Across the back of a press brake a toothed belt links two ball screws at 725 rpm, and it needs a cover against fingers, dust and scale that can be lifted off upwards, 200 a year. With x from the machine's middle, y rearward from a motor plate's rear face and z up from the screws' axes, side plates stand at x = ±1,015 with M6 threads at y = 19 and 59, z = 73; the screws come through the front at x = ±946, with 34 mm pulley hubs from y = 2 on, and an idler's stud, 25.4 mm across its corners, at x = 840, adjustable from z = -44 to -4. Pulleys and shafts reach up to z = 41 and back to y = 57, the front is already closed below z = -23, and at the idler, from x = 815 to 865, an ear of the motor plate closes it up to z = 22. A pan closes the underside at z = -85.

The cover is a long channel, open below, so it drops over the belt from above. I laser cut it from 1.5 mm DC01, fold it and powder coat it. Its two long flanges stiffen the 2,030 mm span. Over its end tabs it measures 2,026 mm. At 2,030 mm, exactly the room between the side plates, it would jam there once coated, so it stops 2 mm short of each plate. At each screw a slotted steel shim, 1.5 mm thick, fills that gap, so that tightening hardly bends the tab. It is slid from above over the started screw and stands out above the tab, so that it can be drawn before the screw is taken out. A plain washer would fall through the gap to the belt. The long flanges end 5 mm from the plates, too narrow a slot for a fingertip to reach the pulleys, 23 mm further in. Some dust and scale can still fall through at the ends, but it drops past the pulleys, close to the plates.

The top's underside lies at z = 55, 14 mm above the pulleys. The rear flange goes down to the pan at z = -85. The front flange stops at z = -21, 2 mm above what closes the front on either side of the ear, so it can't land on that edge. At the ear it laps 5 mm behind on each side of the notch. At y = 0 the two faces would touch, and once coated the flange could catch on the ear's top, so it stands 2 mm further back. The screw holes stay in line with the plates' threads.

Three notches in the front flange, 40 mm wide with round tops, drop over the two screws and the idler's stud. They clear the pulley hubs by 3 mm, and the stud at its highest setting too.

At each end a tab is folded up, not down, with two 6.6 mm holes. The four screws then sit above the cover, where a key reaches them. Below it the pulleys would be in the way.

CAD program (CadQuery, mm):

```python
"""Belt cover. Origin in the machine's middle, level with the top's underside: the screws' axes lie at z = -55, the motor plate's rear face at y = 1061. Notches drop over the ball screws and the idler's stud."""

import cadquery as cq

GAUGE_TRAVEL = 600
SIDE_X, SIDE_T = 1025, 20
SIDE_IN = SIDE_X - SIDE_T / 2
SHEET_T = 1.5  # bent at an inside radius of one thickness
LONG_BEND = 4  # inside radius of the panels that go on the long brake
FOLD, LONG_FOLD = 2 * SHEET_T, LONG_BEND + SHEET_T
GAUGE_NEAR = 5
FINGER_REACH = 295
RAIL_Y = GAUGE_NEAR + FINGER_REACH + GAUGE_TRAVEL / 2
SCREW_Z = 610
RAIL_BED_T = 15
RAIL_PAD_T = 20
BED_FACE = SIDE_IN - RAIL_PAD_T - RAIL_BED_T
SUPPORT_H = 34
SCREW_X = BED_FACE - SUPPORT_H
SCREW_HALF = 410
SCREW_JOURNAL = (20, 53)
PULLEY_Y = RAIL_Y + SCREW_HALF + SCREW_JOURNAL[1]
GAUGE_MOTOR = (760, PULLEY_Y - 12, 400)
MOTOR_PLATE_T = 10
MOTOR_PLATE_TOP = 587
IDLER_X = 840
BELT_COVER_Y, BELT_COVER_Z, BELT_PAN_Z = (GAUGE_MOTOR[1] + MOTOR_PLATE_T, 1140), 665, 525
BELT_COVER_SCREWS = [(y, z) for z in (BELT_COVER_Z + 18, BELT_PAN_Z - 18) for y in (1080, 1120)]  # y, z; the pan's in the left plate only
CLEAR = {3: 3.4, 4: 4.5, 5: 5.5, 6: 6.6, 8: 9, 10: 11, 12: 13.5, 16: 17.5, 20: 22}
END_GAP = 2  # to each side plate, so that the coated cover drops in; a slotted shim fills it at each screw
APRON_GAP = 2  # behind the motor plate's rear face, so that the apron doesn't catch on the idler's ear

tab, face = SIDE_IN - END_GAP, BELT_COVER_Y[0] + APRON_GAP  # outsides of the end flanges and of the apron
half, front, rear = tab - FOLD, face + LONG_FOLD, BELT_COVER_Y[1] - LONG_FOLD
apron, arch = BELT_COVER_Z - LONG_BEND - MOTOR_PLATE_TOP - 2, BELT_COVER_Z - LONG_BEND - SCREW_Z - 20

# Top with the front apron and the rear flange
cover = (
    cq.Workplane("YZ")
    .moveTo(face, -LONG_BEND - apron)
    .lineTo(face, -LONG_BEND)
    .tangentArcPoint((LONG_FOLD, LONG_FOLD))
    .lineTo(rear, SHEET_T)
    .tangentArcPoint((LONG_FOLD, -LONG_FOLD))
    .lineTo(BELT_COVER_Y[1], BELT_PAN_Z - BELT_COVER_Z)
    .lineTo(BELT_COVER_Y[1] - SHEET_T, BELT_PAN_Z - BELT_COVER_Z)
    .lineTo(BELT_COVER_Y[1] - SHEET_T, -LONG_BEND)
    .tangentArcPoint((-LONG_BEND, LONG_BEND))
    .lineTo(front, 0)
    .tangentArcPoint((-LONG_BEND, -LONG_BEND))
    .lineTo(face + SHEET_T, -LONG_BEND - apron)
    .close()
    .extrude(half, both=True)
)

# Upturned flanges at the two ends
ends = (
    cq.Workplane("XZ")
    .workplane(offset=-(rear - 4))
    .moveTo(-tab, FOLD + 28)
    .lineTo(-tab, FOLD)
    .tangentArcPoint((FOLD, -FOLD))
    .lineTo(half, 0)
    .tangentArcPoint((FOLD, FOLD))
    .lineTo(tab, FOLD + 28)
    .lineTo(tab - SHEET_T, FOLD + 28)
    .lineTo(tab - SHEET_T, FOLD)
    .tangentArcPoint((-SHEET_T, -SHEET_T))
    .lineTo(-half, SHEET_T)
    .tangentArcPoint((-SHEET_T, SHEET_T))
    .lineTo(-tab + SHEET_T, FOLD + 28)
    .close()
    .extrude(rear - front - 8)
)

# Round-topped notches, open at the apron's lower edge
notches = (
    cq.Workplane("XZ")
    .workplane(offset=-front)
    .pushPoints([(x, -LONG_BEND - arch - 50) for x in (SCREW_X, IDLER_X, -SCREW_X)])
    .slot2D(100, 40, 90)
    .extrude(LONG_FOLD + 1)
)

screw_holes = (
    cq.Workplane("YZ")
    .workplane(offset=-SIDE_IN)
    .pushPoints([(y, z - BELT_COVER_Z) for y, z in BELT_COVER_SCREWS[:2]])
    .circle(CLEAR[6] / 2)
    .extrude(2 * SIDE_IN)
)

result = cover.union(ends).cut(notches).cut(screw_holes)
```
